- A welding robot's forearm rolls about its own axis, and cables pass through the middle of that joint. This part keeps them off a drive tube that spins round them at up to 2,450 rpm.
- Inside: a 20 mm torch cable, four 4 mm leads and one 3 mm lead, which twist as the forearm rolls. They need 50 mm clear.
- Datum: the reducer's output face; distances run rearward.
- Reducer output: 55.3 mm hole from 0 to 18 mm. Drive tube: 57 mm bore from 48 to 146 mm. The reducer's input ahead of the tube, from 18 to 48 mm, and the belt pulley behind it, from 146 to 158 mm, spin with it and have the same bore.
- Rear cover: lip seal for a 55 mm shaft, from 171.5 to 176.5 mm.
- Forearm, in front of the face: a recess 63 mm across and 3.3 mm deep, then a 54 mm hole.
- It may turn with the forearm, at up to 49 rpm in the seal.
- 300 pieces yearly.

Between the 50 mm that the cables need and the 55 mm that the seal wants, a wall of 2.5 mm remains. The pipe carries no load, so that is enough. I turn it from acetal, which is slippery, so the wall doesn't chafe the leads as they twist. It also insulates, should a cable's cover wear through. The rear mouth turns against the leads as the forearm rolls, and a sharp edge there would wear their covers, so the bore is rounded to a 1 mm radius at both mouths.

The outside is 55 mm all the way, which leaves 1 mm all round in the spinning tube. The pipe reaches 178 mm behind the face and so passes right through the seal. Its 0.5 mm chamfer narrows the end only to 54 mm, though, and the lip wants a taper from about 51 mm, or it may fold under when the cover is pushed on. Such a taper would cut into the rounded mouth, which is 52 mm across at the very end, so the cover must go on over a thin tapered fitting sleeve, which is then drawn off to the rear.

A collar at the front, 62 mm across and 3 mm thick, lies in the forearm's recess. Screwing on the forearm traps it with 0.3 mm of end play, and no screw or glue is needed. The collar is wider than the 54 mm hole ahead and the 55.3 mm hole behind, so the pipe can't wander either way.

CAD program (CadQuery, mm):

```python
"""J4 guide pipe."""

import cadquery as cq

LEAD_IN = 0.5
J4_OUT_H = 28
J4_SEAT_X = 172
PIPE_D, PIPE_BORE, PIPE_COLLAR, PIPE_COLLAR_T, PIPE_REAR = 55, 50, 62, 3, 22
PIPE_MOUTH_R = 1  # spares the leads' covers
J4_OUTPUT_X = J4_SEAT_X + J4_OUT_H

length = J4_OUTPUT_X - PIPE_REAR
pipe = (
    cq.Workplane("XY")
    .circle(PIPE_COLLAR / 2)
    .extrude(-PIPE_COLLAR_T)
    .union(cq.Workplane("XY").circle(PIPE_D / 2).extrude(length))
    .faces("<Z or >Z")
    .edges()
    .chamfer(LEAD_IN)
    .faces(">Z")
    .workplane()
    .hole(PIPE_BORE)
    .edges(cq.selectors.RadiusNthSelector(0))
    .fillet(PIPE_MOUTH_R)
)

result = pipe
```
